In a permanent-magnet holding brake this ring leads flux from the magnets to a steel armature. Current in a coil must turn that flux aside, so that the brake lifts on 24 V ±10 %, cold or hot.

In mm; z runs back from the face that the armature touches.

- Armature: flat ring, Ø59 outside, at z = 0. The inner pole's face must lie flush.
- Inner pole: Ø40, through the middle.
- Magnets: twelve discs Ø10 on the back face, z = 17.5, on radius 26, at 20°, 45°, 70° and so on every quarter turn.
- Coil: Ø40.2 to 55.3, 11.3 long, 455 ampere-turns, with a 2 mm cover ring ahead of it.
- Three M3 screws from behind, radius 25, at 0°, 180°, 270°, entering 3.1.
- Coil leads leave backward at 90°, radius 25, in a soft Ø4.2 sleeve.
- A lead duct passes 31 from the axis.
- 12,000 yearly.

Flux wants soft iron and the shape is round, so the pole is turned from S235 thick tube. Armature face and magnet seat are ground, because their distance decides whether both poles stand flush.

Outside it is 61 mm, 0.5 clear of the duct. The wall is 2.75 mm thick and has 503 mm² of section. The contact with the armature has about 300, so flux crowds at the face, where it pulls.

A floor 4 mm thick carries the magnets and the M3 threads. Its bore is 40.5 mm, 0.25 from the inner pole, and the coil drives the magnets' flux across that gap. If the full floor reached it, a little too much current would attract the armature again. So inside 44 mm the floor is thinned to a 2 mm lip. At 2 T its 254 mm² pass only 0.5 mWb and saturate, which widens the usable range of current.

The face's inner edge is broken by just 0.1 mm to keep contact area.

The part in FreeCAD (millimetres):

```python
"""Outer pole."""

import math
import FreeCAD as App
import Part
from FreeCAD import Vector

SHIELD_AT = 200
LEAD_IN = 0.4
BRAKE_D = 61
POLE_FACE_AT = 173.5
BRAKE_FLANGE_T = 6
INNER_POLE_OD = 40
POLE_EDGE = 0.1  # the face's inner edge is only just broken
OUTER_POLE_ID, OUTER_POLE_BACK = 55.5, 4
BYPASS_GAP = 0.25  # the coil drives the magnets' flux across it
THROAT_T, THROAT_STEP_D = 2, 44  # the thin lip at that gap saturates, so that the brake lifts over a wide range of current
DISC_MAGNET_T = 3
POLE_HOLE_R = 25  # three screws and the coil's leads lie between the groups of magnets
BRAKE_LEAD_D = 4
POLE_L = SHIELD_AT - POLE_FACE_AT
OUTER_POLE_L = POLE_L - BRAKE_FLANGE_T - DISC_MAGNET_T
COIL_FLOOR = OUTER_POLE_L - OUTER_POLE_BACK
THROAT_D = INNER_POLE_OD + 2 * BYPASS_GAP
THROAT_FLOOR = OUTER_POLE_L - THROAT_T


def polar(r, angle):
    return (r * math.cos(math.radians(angle)), r * math.sin(math.radians(angle)))


def circle_of(r, count, start=0):
    return [polar(r, start + 360 * k / count) for k in range(count)]


BRAKE_LEAD_SPOT, *POLE_SCREW_SPOTS = circle_of(POLE_HOLE_R, 4, 90)


def spun(section):
    """A solid of revolution about z, from corners (radius, z)."""
    points = [Vector(r, 0, z) for r, z in section]
    face = Part.Face(Part.makePolygon(points + points[:1]))
    return face.revolve(Vector(0, 0, 0), Vector(0, 0, 1), 360)


def hole(spot, r):
    return Part.makeCylinder(r, OUTER_POLE_BACK, Vector(*spot, COIL_FLOOR))


outside, inside, throat, step = BRAKE_D / 2, OUTER_POLE_ID / 2, THROAT_D / 2, THROAT_STEP_D / 2
part = spun([(inside + POLE_EDGE, 0), (outside - LEAD_IN, 0), (outside, LEAD_IN), (outside, OUTER_POLE_L), (throat, OUTER_POLE_L),
             (throat, THROAT_FLOOR), (step, THROAT_FLOOR), (step, COIL_FLOOR), (inside, COIL_FLOOR), (inside, POLE_EDGE)])
for spot in POLE_SCREW_SPOTS:
    part = part.cut(hole(spot, 3 / 2))
part = part.cut(hole(BRAKE_LEAD_SPOT, BRAKE_LEAD_D / 2))

result = part
Part.show(result)
```
